A threaded sleeve locks a drone's folding arm, and vibration must not unscrew it. Design the catch that holds it. It should let the sleeve be tightened freely and be released with a thumb.

Datum is the catch's pivot, a 6 mm pin at right angles to the arm and 35 mm from its axis, held in two lugs 41.6 mm apart. The sleeve begins 24 mm outboard of the pivot. It has 18 lengthwise ribs, 63 mm over their tips and 3 mm high. Between pivot and sleeve the arm's surface is 10.2 mm from the pivot's level; inboard it is 13 mm.

A compression spring, 7 mm in diameter and 14 mm long as fitted, stands 38 mm inboard of the pivot on a seat 3 mm proud of the arm, 10 mm from the pivot's level, and pushes outward with about 4 N. Allow for 3 N m of loosening torque, about 100 N at a rib. Wet, dirty, gloved use; 4,000 a year.

A rocking pawl meets all of this in one piece. Pressing the tail toward the arm lifts the nose off the sleeve. The tooth reaches 2 mm into the ribs. One flank is a 30° ramp, which the ribs climb as the sleeve tightens; the other is square and stops them.

Under 100 N the tooth's root sees about 100 x 8.5 / 29 = 29 MPa, which suits PA6-GF30. Injection moulding gives ramp, spring peg, stops and thumb grid in one shot. The pivot is drilled afterwards, 6.2 mm through both ears, which avoids a side core.

The plate is 2.5 mm thick with ribs, and 38 mm wide to fit between the lugs. The tail is 66 mm long, well beyond the spring, for a light push. One post rests on the arm when the catch is shut; another stops it at 8°, where the tooth has risen 4 mm, twice its bite.

CAD program (CadQuery, mm):

```python
"""Sleeve catch."""

import math
import cadquery as cq

HINGE_D = 44
CRADLE_END = 61
CONE_START = 19
CONE_TIP = 45.2
CONE_ANGLE = 3
SLEEVE_RIB_D = 63
CATCH_AT, CATCH_TAIL, CATCH_NOSE, CATCH_H, CATCH_BACK, CATCH_WEB, CATCH_SWING = (-3, -35), 66, 33, 38, 6.5, 2.5, 8
CATCH_BORE = 6.2  # it turns on the 6 mm pivot pin
TOOTH_BITE, TOOTH_RAMP = 2, 30
SPRING_X = -38


def rise(angle):
    return math.tan(math.radians(angle))


def block(x0, x1, y0, y1, z0, z1, corner=0, draft=0):
    """A rectangle at z0, drawn up to z1 with draft."""
    outline = cq.Sketch().rect(x1 - x0, y1 - y0)
    if corner:
        outline = outline.vertices().fillet(corner).reset()
    return (
        cq.Workplane("XY", origin=((x0 + x1) / 2, (y0 + y1) / 2, z0))
        .placeSketch(outline)
        .extrude(z1 - z0, taper=draft)
    )


def cone(x):
    """The radius of the cone on the arm under the sleeve; x counts from 3 mm outboard of the pivot."""
    return CONE_TIP / 2 + (CRADLE_END - x) * rise(CONE_ANGLE)


def catch_moulding():
    """The sleeve's catch about its pivot; z points at the arm. Two posts are its stops.
    Its tooth is a pawl: the sleeve's ribs lift it by the ramp as they tighten, and meet its square flank as they loosen."""
    back, face, half = -CATCH_BACK, CATCH_WEB - CATCH_BACK, CATCH_H / 2
    wall = -CATCH_AT[1] - HINGE_D / 2
    swing = math.radians(CATCH_SWING)
    catch = (
        cq.Workplane("XY", origin=(0, 0, back))
        .polyline([(-CATCH_TAIL, -half), (7, -half), (CATCH_NOSE, -5), (CATCH_NOSE, 5), (7, half), (-CATCH_TAIL, half)])
        .close()
        .extrude(CATCH_WEB)
        .edges("|Z")
        .fillet(3)
    )

    # thumb grid
    under = cq.Workplane("XY", origin=(-31, 0, back))
    pockets = under.rarray(10, 8, 6, 4).rect(8.2, 6.2).extrude(-1.8).edges("|Z").fillet(1)
    grid = under.rect(62, CATCH_H - 4).extrude(-1.8).edges("|Z").fillet(2).cut(pockets)
    catch = catch.union(grid)

    for y in (half - 1.7, 1.7 - half):
        catch = catch.union(block(-22, 6, y - 1.4, y + 1.4, face, 5.5, 0.6, 1))
        catch = catch.union(block(4 - CATCH_TAIL, -21, y - 0.9, y + 0.9, face, face + 4, 0, 1))  # ribs against the spring

    tip = -CATCH_AT[1] - SLEEVE_RIB_D / 2 + TOOTH_BITE
    slope = rise(TOOTH_RAMP)
    ramp = (
        cq.Workplane("YZ", origin=(CATCH_NOSE - 7, 0, 0))
        .polyline([(-2.8, tip + slope), (4.2, tip - 6 * slope), (4.2, tip + slope)])
        .close()
        .extrude(7)
    )
    tooth = block(CATCH_NOSE - 6, CATCH_NOSE - 1.5, -2.6, 3.6, face, tip, 0.4, 1).cut(ramp)
    peg = cq.Workplane("XY", origin=(SPRING_X, 0, face)).circle(5.2 / 2).extrude(2.5, taper=3)
    return (
        catch.union(tooth)
        .union(block(14, CATCH_NOSE - 5, -0.9, 0.9, face, tip - TOOTH_BITE - 1, 0, 1))  # gusset
        .union(block(13, 16, -5, 5, face, -CATCH_AT[1] - cone(CONE_START), 0.6, 1))
        .union(block(-60, -57, -5, 5, face, (wall - 59.9 * math.sin(swing)) / math.cos(swing), 0.6, 1))
        .union(peg)
    )


bore = cq.Workplane("XZ").circle(CATCH_BORE / 2).extrude(CATCH_H, both=True)

result = catch_moulding().cut(bore)
```
